The base of a welding robot, 500 a year, stands on four M16 anchors on a 335 mm square and two 12 mm dowels at (130, 170) and (−130, −170), x forward and y to the left of the vertical axis, and takes 2.5 kN of weight, 2.9 kN m of tilting and 2.7 kN m of torque. Measured from floor and vertical axis, it holds a reducer's Ø182 output face at height 78 (twelve M12 threads on Ø140 and Ø100, grease drain 74 behind the axis); the turret above rubs a felt ring, Ø361 to 373, on it at 158, and must be stopped just beyond ±165° by its front tab, 56 wide, at radius 204 to 225 and down to 151. Two cable ribbons roll between radii 136 and 174 on a 3 mm ring, Ø254 to 338, lying at height 14, and leave through a 318 × 131 connector plate 310 behind the axis, amid spatter and dust. Four M5 screws on Ø265 hold the ring, two M5 screws 28 apart hold each ribbon's clamp at radius 155, 150° to either side of the front, and twelve M5 screws hold the plate. An M6 screw on the foot takes the site's earth, and an 8 mm key, laid between base and turret behind the axis, sets the turret to zero.

Stiffness and an enclosed cable room in one piece call for cast iron, poured in sand with one core for the ring and the connector box, then milled from three sides. The reducer sits on a pedestal of Ø198, 28 thick at the screws. These go up from a hollow below, so the robot is screwed together before it is anchored. Tilting turns with the arm and pulls hardest over a diagonal, on one anchor, with 2.9 kN m / (0.335 m × √2) ≈ 6.1 kN, which a foot of 420 × 385, 26 thick, spreads.

The drum's inside radius of 177 clears the ribbons by 3. Its wall is 12 at the foot and, through draft, just under 10 at the rim, which still covers the felt. At the back a rib rises from the connector box to 158 and overlaps the tab by 7; it widens outward from 22 to 32, so a rubber buffer round it cannot slide off. A drilled way leads the drain to a threaded port in the pedestal's back.

The part in CadQuery (millimetres):

```python
"""Base."""

import math
import cadquery as cq


def polar(radius, angle, centre=(0, 0)):
    return centre[0] + radius * math.cos(math.radians(angle)), centre[1] + radius * math.sin(math.radians(angle))


def circle_of(d, count, first=0, centre=(0, 0)):
    return [polar(d / 2, first + 360 * k / count, centre) for k in range(count)]


def grid(width, height, centre=(0, 0)):
    return [(centre[0] + u * width / 2, centre[1] + v * height / 2) for u, v in ((1, 1), (-1, 1), (-1, -1), (1, -1))]


def oblong(u0, v0, u1, v1, r):
    return [(u0, v0, r), (u1, v0, r), (u1, v1, r), (u0, v1, r)]


def clusters(first):
    """The twelve output screws of a three-crank reducer: three on 140 and one on 100 in each cluster."""
    return [polar(r, first + third + side) for third in (0, 120, 240) for r, side in ((70, -16), (70, 0), (70, 16), (50, 0))]


STOCK = 3  # left on castings where they are machined
LEAD_IN = 0.5
DRILL_POINT = 140
EARTH_SPOT_D, EARTH_SPOT = 30, 1.5  # a spot face, kept bare of paint
ZERO_KEY = 8
ZERO_DEPTH = 3
OUTPUT_D, OUTPUT_HOLES, OUTPUT_CLEAR = 182, clusters(0), 13.5
DRAIN = (-74, 0)
DRAIN_RING = (10, 2)
RING_DEPTH = 1.5
FOOT = oblong(-227.5, -192.5, 192.5, 192.5, 10)
FOOT_HEIGHT, BASE_PARTING, BASE_FLOOR, BASE_TOP = 26, 16, 14, 158
ANCHORS, ANCHOR_D = grid(335, 335), 18
BASE_DOWELS, BASE_DOWEL_D = [(130, 170), (-130, -170)], 12
EARTH_SCREW = [(-206, -173)]
DRUM_R, DRUM_WALL = 189, 12
BOX_REAR, BOX_HALF, BOX_NECK, BOX_TOP, BOX_WALL = -310, 160, 113, 148, 12
BOX_SIDE = [(-110, 150, 2), (-162, BOX_NECK, 25), (-196, BOX_NECK, 18), (-218, BOX_HALF, 14), (BOX_REAR - STOCK, BOX_HALF, 1)]
STOP_RIB = [(-180, 11, 2), (-257, 16, 4), (-257, -16, 4), (-180, -11, 2)]
J1_ZERO_FROM = -206
J1_OUTPUT, PEDESTAL_D, PEDESTAL_STEP, PEDESTAL_ROOM, PEDESTAL_WALL = 78, 198, (240, 40), 168, 28  # the output face's height, the pedestal's diameter, its step's diameter and height, the hollow's diameter, and the thickness above it
OUTPUT_PILOT = 4  # so deep a reducer's output sits in its seat
SLIDE_SCREWS = circle_of(265, 4, 45)
DRAIN_FACE = -100
DRAIN_HEIGHT = 63
PLATE_SCREWS = [(y, z) for y in (-153, -90, 0, 90, 153) for z in (22.5, 141.5)] + [(-153, 82), (153, 82)]
RIBBON_R = 155
CLAMP_ANGLE = 150
HARNESS_CLAMP_SPAN = 28
HARNESS_CLAMP_SCREWS = [polar(way * HARNESS_CLAMP_SPAN / 2, side * CLAMP_ANGLE + 90, polar(RIBBON_R, side * CLAMP_ANGLE)) for side in (1, -1) for way in (1, -1)]


def level(z):
    return cq.Workplane("XY", origin=(0, 0, z))


def mirrored(side):
    return side + [(x, -y, r) for x, y, r in reversed(side)]


def outline(plane, corners, inset=0):
    """A polygon with rounded corners, given counter-clockwise as (u, v) or (u, v, radius)."""
    corners = [(*corner, 0)[:3] for corner in corners]
    path = plane
    for k, (u, v, r) in enumerate(corners):
        before, after = corners[k - 1], corners[(k + 1) % len(corners)]
        # inward normals of the two sides that meet here
        a = cq.Vector(before[1] - v, u - before[0]).normalized()
        b = cq.Vector(v - after[1], after[0] - u).normalized()
        bulge = math.copysign(1, a.cross(b).z)
        radius = bulge * max(r - bulge * inset, 0.5) if r else 0
        centre = cq.Vector(u, v) + (a + b) * ((inset + radius) / (1 + a.dot(b)))
        start, middle, end = [(centre - n * radius).toTuple()[:2] for n in (a, (a + b).normalized(), b)]
        path = path.lineTo(*start) if k else path.moveTo(*start)
        if radius:
            path = path.threePointArc(middle, end)
    return path.close()


def lofted(*sections):
    """Through (height, corners, inset) sections, with drafted walls."""
    wires = [outline(level(z), corners, inset).val() for z, corners, inset in sections]
    return cq.Workplane(obj=cq.Solid.makeLoft(wires, True))


def spun(profile):
    """A solid about Z from a half section of (radius, height) or (radius, height, rounding)."""
    return outline(cq.Workplane("XZ"), profile).revolve(360, (0, 0, 0), (0, 1, 0))


def drill_tip(d):
    return d / 2 / math.tan(math.radians(DRILL_POINT / 2))


def tapped(x, points, m, depth, drill_d, drill_depth):
    """Blind threads that run along +X from the (y, z) points."""
    tool = spun([(0, -0.5), (m / 2, -0.5), (m / 2, depth), (drill_d / 2, depth),
                 (drill_d / 2, drill_depth), (0, drill_depth + drill_tip(drill_d))]).val()
    return cq.Workplane("YZ", origin=(x, 0, 0)).pushPoints(points).eachpoint(lambda loc: tool.moved(loc), True)


BOX_PLAN = mirrored(BOX_SIDE)
PEDESTAL_UNDER = J1_OUTPUT - PEDESTAL_WALL

# the casting's outside
foot = lofted((-STOCK, FOOT, 0.5), (BASE_PARTING, FOOT, 0), (FOOT_HEIGHT, FOOT, 0.3))
drum = spun([(0, BASE_PARTING), (DRUM_R + 2.5, BASE_PARTING), (DRUM_R + 2.5, FOOT_HEIGHT + 0.5), (DRUM_R, FOOT_HEIGHT + 4, 6),
             (DRUM_R - 2.5, BASE_TOP + STOCK), (0, BASE_TOP + STOCK)])
connector_box = lofted((BASE_PARTING, BOX_PLAN, 0), (BOX_TOP, [(x - 1 if x < BOX_REAR else x, y, r) for x, y, r in BOX_PLAN], 2.3))
stop_rib = lofted((BOX_TOP - 4, STOP_RIB, 0), (BASE_TOP + STOCK, STOP_RIB, 0.6))
under = PEDESTAL_UNDER - STOCK
hollow = spun([(0, -STOCK), (PEDESTAL_ROOM / 2 + 3, -STOCK), (PEDESTAL_ROOM / 2, under, 3), (0, under)])
base = foot.union(drum).union(connector_box).union(stop_rib).cut(hollow)

# The ring in which the harness rolls round J1, and the inside of the connector box.
step_d, step = PEDESTAL_STEP
top = J1_OUTPUT + OUTPUT_PILOT
ring = spun([(0, top), (PEDESTAL_D / 2, top, 2), (PEDESTAL_D / 2 + 1, step, 5), (step_d / 2, step, 4), (step_d / 2 + 1, BASE_FLOOR, 6),
             (DRUM_R - DRUM_WALL, BASE_FLOOR, 8), (DRUM_R - DRUM_WALL, BASE_TOP + 10), (0, BASE_TOP + 10)])
side = [(-135, BOX_NECK - BOX_WALL - 2, 2), (-205, BOX_NECK - BOX_WALL - 2, 25), (-227, BOX_HALF - BOX_WALL - 1, 6), (BOX_REAR - 15, BOX_HALF - BOX_WALL - 1, 1)]
box_room = outline(level(BASE_PARTING + BOX_WALL), mirrored(side)).extrude(BOX_TOP - BASE_PARTING - 2 * BOX_WALL)
base = base.cut(ring).cut(box_room)

# machined faces: the underside, the top and the rear of the connector box
base = base.intersect(cq.Workplane("XY").box(600, 500, BASE_TOP, centered=(False, True, False)).translate((BOX_REAR, 0, 0)))

# seats
under_seat = level(PEDESTAL_UNDER).circle((PEDESTAL_ROOM - 6) / 2).extrude(-STOCK - 1)
output_seat = spun([(0, J1_OUTPUT), (OUTPUT_D / 2, J1_OUTPUT), (OUTPUT_D / 2, top - LEAD_IN), (OUTPUT_D / 2 + LEAD_IN, top),
                    (OUTPUT_D / 2 + LEAD_IN, top + STOCK + 1), (0, top + STOCK + 1)])
earth_spot = level(FOOT_HEIGHT - EARTH_SPOT).pushPoints(EARTH_SCREW).circle(EARTH_SPOT_D / 2).extrude(EARTH_SPOT + STOCK + 1)
zero_groove = outline(level(BASE_TOP - ZERO_DEPTH), oblong(STOP_RIB[1][0] + 4, -ZERO_KEY / 2, J1_ZERO_FROM, ZERO_KEY / 2, ZERO_KEY / 2 - 0.1)).extrude(ZERO_DEPTH + STOCK + 1)
base = base.cut(under_seat).cut(output_seat).cut(earth_spot).cut(zero_groove)

# holes through the foot, the floor and the pedestal
base = (
    base.faces(">Z").workplane(origin=(0, 0, 0))
    .pushPoints(OUTPUT_HOLES).hole(OUTPUT_CLEAR)
    .pushPoints(SLIDE_SCREWS + HARNESS_CLAMP_SCREWS).hole(5)
    .pushPoints(ANCHORS).hole(ANCHOR_D)
    .pushPoints(BASE_DOWELS).hole(BASE_DOWEL_D)
    .pushPoints(EARTH_SCREW).hole(6)
)

# the reducer's drain, with the recess for its O-ring, and the port that meets it
ring_r = (DRAIN_RING[0] + 2 * DRAIN_RING[1] + 0.5) / 2
drain = spun([(0, DRAIN_HEIGHT - 5 - drill_tip(9)), (4.5, DRAIN_HEIGHT - 5), (4.5, J1_OUTPUT - RING_DEPTH),
              (ring_r, J1_OUTPUT - RING_DEPTH), (ring_r, J1_OUTPUT + 1), (0, J1_OUTPUT + 1)]).translate((*DRAIN, 0))
drain_port = tapped(DRAIN_FACE, [(0, DRAIN_HEIGHT)], 8, 12, 6.8, DRAIN[0] - 2 - DRAIN_FACE)
plate_screws = tapped(BOX_REAR, PLATE_SCREWS, 5, 10, 4.2, 11.6)

result = base.cut(drain).cut(drain_port).cut(plate_screws)
```
